- Joins a linear axis's guide blocks, ball nut and load.
- Datum: x from the module's middle, y from the carriage's middle, z from the module's underside.
- Guide blocks: 50 wide, tops at z 24.3, centres at y −24 and 35, M4 threads at x ±14.5 and ±7.5 along y from each centre.
- Ball nut: axis z 42, barrel 28 × 50, flange seat at y −50, six M5 on a 38 circle, grease hole at x 14, y −5.5.
- The body's slot is 40 wide from z 58 to 64. Below it the room is 50 wide, and 57 below z 30. A sealing strip must pass over the carriage's middle.
- Load face at z 78: M6 at x ±32.5, y 0 and ±37.5. Centring sleeves, 8 across and 4 long, sit half sunk round the screws at x −32.5, y −37.5 and x 32.5, y 37.5.
- Grease manifold: 40 × 8, between the guide blocks at y 5.5, top at z 24.3; two M3 screws from below at x −16 and −7, grease inlet at x 14 with a 5.5 × 1 O-ring.
- Also carried, all on M3 threads: cover at x ±32.5, y ±18.75, z 72; strip saddle at x 0, y ±12, z 70; sensor flag on the left side at y ±5.5, z 69.5; grease nipples on the right side at y ±5.5, z 67.5.
- Worst loads: 790 N sideways, 110 mm above the load face; 2,150 N along the travel.
- Nut and blocks are greased from the carriage's right side.
- 600 needed yearly.

The slot decides the shape: a 48 mm body inside, a 38 mm neck through the slot, and wings above it that carry six pads. The strip passes between the two rows of pads.

The wings are the weakest place. Each is 5 mm thick and 65 mm long at the neck. The sideways load puts about 1,340 N up or down and 395 N across on each row, which bends the wing with roughly 80 MPa. 6061-T6 bears that with a factor of about three, so steel isn't needed. The part is milled and anodised.

A shoulder along the left side lines up both guide blocks. The nut's bore, 28.02 mm, is held to that shoulder within 0.04 mm, so screw and rail run parallel.

The block screws go in from above through deep counterbores. The front four break into the nut's bore, so the blocks are fitted before the nut. Two 2.5 mm ways lead from the right side to upright wells: one opens at the nut's grease hole, the other at the underside between the blocks. The nut's well is drilled from the underside too, so an M6 set screw closes it there before the front block goes on.

The model, in CadQuery:

```python
"""Slider."""

import math
import cadquery as cq

PITCH = {2: 0.4, 3: 0.5, 4: 0.7, 5: 0.8, 6: 1}
CLEAR = {2: 2.4, 3: 3.4, 4: 4.5, 5: 5.5, 6: 6.6}
CBORE = {3: 6, 4: 7.5, 5: 9.5, 6: 11}
SLEEVE_SEAT_D = 8.02
SLEEVE_SEAT = 2.1
LEAD_IN, SMALL_EDGE = 0.5, 0.3
FLAG_THREAD = 6
SADDLE_THREAD = 8
NUT_THREAD = 11.5
AXIS_Z = 42
RAIL_Z = 7.3
GUIDE_H = 17
GUIDE_W = 50
GUIDE_L = 51
GUIDE_HOLES = [(x, y) for x in (-14.5, 14.5) for y in (-7.5, 7.5)]
MANIFOLD_Y, MANIFOLD_T = 5.5, 8  # the blocks butt on the grease manifold between them
GUIDE_Y = [MANIFOLD_Y + s * (MANIFOLD_T + GUIDE_L) / 2 for s in (-1, 1)]
NUT_D = 28
NUT_PCD = 38
NUT_HOLES = [(NUT_PCD / 2 * math.cos(math.radians(a)), NUT_PCD / 2 * math.sin(math.radians(a))) for a in (0, 45, 135, 180, 225, 315)]
PAD_X, PAD_PITCH, PAD_L, PAD_IN, PAD_OUT, PAD_Z = 32.5, 37.5, 17, 26, 38.5, 78
PADS = [(x, y) for x in (-PAD_X, PAD_X) for y in (-PAD_PITCH, 0, PAD_PITCH)]
SLEEVES = [PADS[0], PADS[-1]]
COVER_SCREWS = [(x, y * PAD_PITCH / 2) for x in (-PAD_X, PAD_X) for y in (-1, 1)]
BAR_L = 2 * PAD_PITCH + PAD_L
BAR_X, BAR_W = (PAD_IN + PAD_OUT) / 2, PAD_OUT - PAD_IN
SLIDER_Y, SLIDER_W, NECK_W = (-50, 60), 48, 38
SLIDER_Z = RAIL_Z + GUIDE_H
NECK_Z, DECK_Z, WING_Z, BAR_Z, WING_L, WING_R = 57, 62, (65, 70), 72, 65, 3.5
DATUM_X, DATUM_Z = (-GUIDE_W / 2 - 2.5, -GUIDE_W / 2), (SLIDER_Z - 2.5, SLIDER_Z + 4)  # shoulder that lines up both blocks
NUT_BORE, NUT_BORE_L, SCREW_WAY, GUIDE_GRIP = NUT_D + 0.02, 51, 18, 3.5
GUIDE_SCREWS = [(x, block + y) for block in GUIDE_Y for x, y in GUIDE_HOLES]
NIPPLE_AT = (PAD_OUT, 5.5, sum(WING_Z) / 2)
SADDLE_SCREW = 12
FLAG_SCREW_Y = NIPPLE_AT[1]
FLAG_SCREW_Z = 69.5
SIDE_Y = (-FLAG_SCREW_Y, FLAG_SCREW_Y)
GREASE_WAY = 2.5
WELL_D = 5
WELL_X = NUT_D / 2
WELL_PLUG = 6
WELL_THREAD = 8
NUT_WELL, GUIDE_WELL = ((WELL_X, y, SLIDER_Z) for y in SIDE_Y)
WELL_L, WELL_POINT = NIPPLE_AT[2] - SLIDER_Z, 1.5
MANIFOLD_THREAD = 7
MANIFOLD_SCREWS = [(x, MANIFOLD_Y) for x in (-16, -7)]
SEAL_CORD = 1
SEAL_SEAT = 0.75
WELL_SEAL = 5.5


def level(z):
    """A workplane that looks up at height z."""
    return cq.Workplane("XY", origin=(0, 0, z))


def drill_depth(size, depth):
    """Full-diameter depth of the tap drill under a blind thread."""
    return depth + 2 * PITCH[size]


def tapped(size, depth):
    """Sizes of a blind thread over its tap drill, as cboreHole takes them."""
    return size - PITCH[size], size, depth, drill_depth(size, depth)


# slider, neck and shoulder
body = (
    cq.Workplane("XZ", origin=(0, SLIDER_Y[1], 0))
    .polyline([
        (DATUM_X[0], DATUM_Z[0]),
        (DATUM_X[1], DATUM_Z[0]),
        (DATUM_X[1], SLIDER_Z),
        (SLIDER_W / 2, SLIDER_Z),
        (SLIDER_W / 2, NECK_Z),
        (NECK_W / 2, NECK_Z),
        (NECK_W / 2, DECK_Z),
        (-NECK_W / 2, DECK_Z),
        (-NECK_W / 2, NECK_Z),
        (-SLIDER_W / 2, NECK_Z),
        (-SLIDER_W / 2, DATUM_Z[1]),
        (DATUM_X[0], DATUM_Z[1]),
    ])
    .close()
    .extrude(SLIDER_Y[1] - SLIDER_Y[0])
)

# wings, bars and pads
body = (
    body.copyWorkplane(level(DECK_Z))
    .rect(NECK_W, WING_L)
    .extrude(WING_Z[0] - DECK_Z)
    .copyWorkplane(level(WING_Z[0]))
    .rect(2 * PAD_IN, WING_L)
    .extrude(WING_Z[1] - WING_Z[0])
    .copyWorkplane(level(WING_Z[0]))
    .pushPoints([(-BAR_X, 0), (BAR_X, 0)])
    .rect(BAR_W, BAR_L)
    .extrude(BAR_Z - WING_Z[0])
    .copyWorkplane(level(BAR_Z))
    .rarray(2 * BAR_X, PAD_PITCH, 2, 3)
    .rect(BAR_W, PAD_L)
    .extrude(PAD_Z - BAR_Z)
)
body = (
    body.edges("|Z")
    .filter(lambda e: abs(abs(e.Center().x) - PAD_IN) < 0.01 and abs(abs(e.Center().y) - WING_L / 2) < 0.01)
    .fillet(WING_R)
)

# holes from above
body = (
    body.copyWorkplane(level(PAD_Z))
    .pushPoints(PADS)
    .hole(6, PAD_Z - WING_Z[0])
    .pushPoints(SLEEVES)
    .cskHole(SLEEVE_SEAT_D, SLEEVE_SEAT_D + 2 * SMALL_EDGE, 90, SLEEVE_SEAT)
    .copyWorkplane(level(BAR_Z))
    .pushPoints(COVER_SCREWS)
    .hole(3, BAR_Z - WING_Z[0])
    .copyWorkplane(level(WING_Z[1]))
    .pushPoints(GUIDE_SCREWS)
    .cboreHole(CLEAR[4], CBORE[4], WING_Z[1] - SLIDER_Z - GUIDE_GRIP, WING_Z[1] - SLIDER_Z)
    .pushPoints([(0, -SADDLE_SCREW), (0, SADDLE_SCREW)])
    .cboreHole(*tapped(3, SADDLE_THREAD))
)

# holes from the front
body = (
    body.copyWorkplane(cq.Workplane("XZ", origin=(0, SLIDER_Y[0], AXIS_Z)))
    .pushPoints([(0, 0)])
    .cskHole(NUT_BORE, NUT_BORE + 2 * LEAD_IN, 90, NUT_BORE_L)  # pilot of the DIN 69051 nut
    .pushPoints([(0, 0)])
    .hole(SCREW_WAY, SLIDER_Y[1] - SLIDER_Y[0])
    .pushPoints(NUT_HOLES)
    .cboreHole(*tapped(5, NUT_THREAD))
)

# flag screws on the left, grease ways on the right
body = (
    body.copyWorkplane(cq.Workplane("ZY", origin=(-PAD_OUT, 0, 0)))
    .pushPoints([(FLAG_SCREW_Z, y) for y in SIDE_Y])
    .cboreHole(*tapped(3, FLAG_THREAD))
    .copyWorkplane(cq.Workplane("YZ", origin=(PAD_OUT, 0, 0)))
    .pushPoints([(y, NIPPLE_AT[2]) for y in SIDE_Y])
    .cboreHole(GREASE_WAY, 3, FLAG_THREAD, PAD_OUT - WELL_X)
)

# grease wells with a drill point
well = (
    cq.Workplane("XZ")
    .polyline([(0, 0), (WELL_D / 2, 0), (WELL_D / 2, WELL_L), (0, WELL_L + WELL_POINT)])
    .close()
    .revolve(360, (0, 0), (0, 1))
)
body = body.cut(well.translate(NUT_WELL)).cut(well.translate(GUIDE_WELL))

# holes from below, where the workplane's x runs along y
result = (
    body.copyWorkplane(cq.Workplane("YX", origin=(0, 0, SLIDER_Z)))
    .pushPoints([(NUT_WELL[1], NUT_WELL[0])])
    .hole(WELL_PLUG, WELL_THREAD)
    .pushPoints([(GUIDE_WELL[1], GUIDE_WELL[0])])
    .hole(WELL_SEAL + 2 * SEAL_CORD, SEAL_SEAT)
    .pushPoints([(y, x) for x, y in MANIFOLD_SCREWS])
    .cboreHole(*tapped(3, MANIFOLD_THREAD))
)
```
